- Job: carry ten magnets on a motor shaft, pass their torque to it, and close the magnetic path behind them.
- Shaft seat 18 s6. The core is pushed on until it meets a shoulder 20.5 mm across, which lies 1.5 mm inside the core's front end plane.
- Magnets: ten, each 34° of arc and 30 mm long, bonded in a ring of 27 mm inner diameter.
- Peak torque 3.8 N m, speed up to 4,500 r/min.
- The finished rotor is balanced by adding putty, which needs a place at each end where it can't be flung off.
- Low inertia matters.
- 30,000 a year, at low cost.

Seen by the magnets, this is a steel tube 4.5 mm thick. Half of a pole's 8 mm arc sends its flux round through that wall, so the steel carries about 0.9 times the magnets' flux density and doesn't saturate. The field here hardly changes as the rotor turns, so solid steel will do and no stack of sheets is needed.

Free-cutting steel turns fast, and tube stock saves drilling. The bore is finished to 18 H7. On an s6 seat the least interference of 0.010 mm gives about 32 MPa; over 25 mm of contact with friction of 0.12 that is 48 N m, far above the 3.8 N m.

Both ends are dished, 24.5 mm across and 1.5 mm deep. The rim keeps balancing putty from flying outward, and the front dish also takes in the shaft's shoulder. Both ends are alike. Small chamfers lead the core onto the shaft and break the outer edges.

The model, in FreeCAD:

```python
"""Rotor core."""

import FreeCAD as App
import Part
from FreeCAD import Vector

STACK = 30
SEAT_D = 18
YOKE_D = 27
DISH_D, DISH_H = 24.5, 1.5  # both ends of the core are dished for balancing putty


def turned(*points):
    """A solid of revolution through (diameter, z) points."""
    section = [Vector(d / 2, 0, z) for d, z in points]
    face = Part.Face(Part.makePolygon(section + section[:1]))
    return face.revolve(Vector(0, 0, 0), Vector(0, 0, 1), 360)


end = [(SEAT_D, DISH_H + 0.5), (SEAT_D + 1, DISH_H), (DISH_D, DISH_H), (DISH_D, 0), (YOKE_D - 0.6, 0), (YOKE_D, 0.3)]

result = turned(*end, *[(d, STACK - z) for d, z in reversed(end)])
Part.show(result)
```
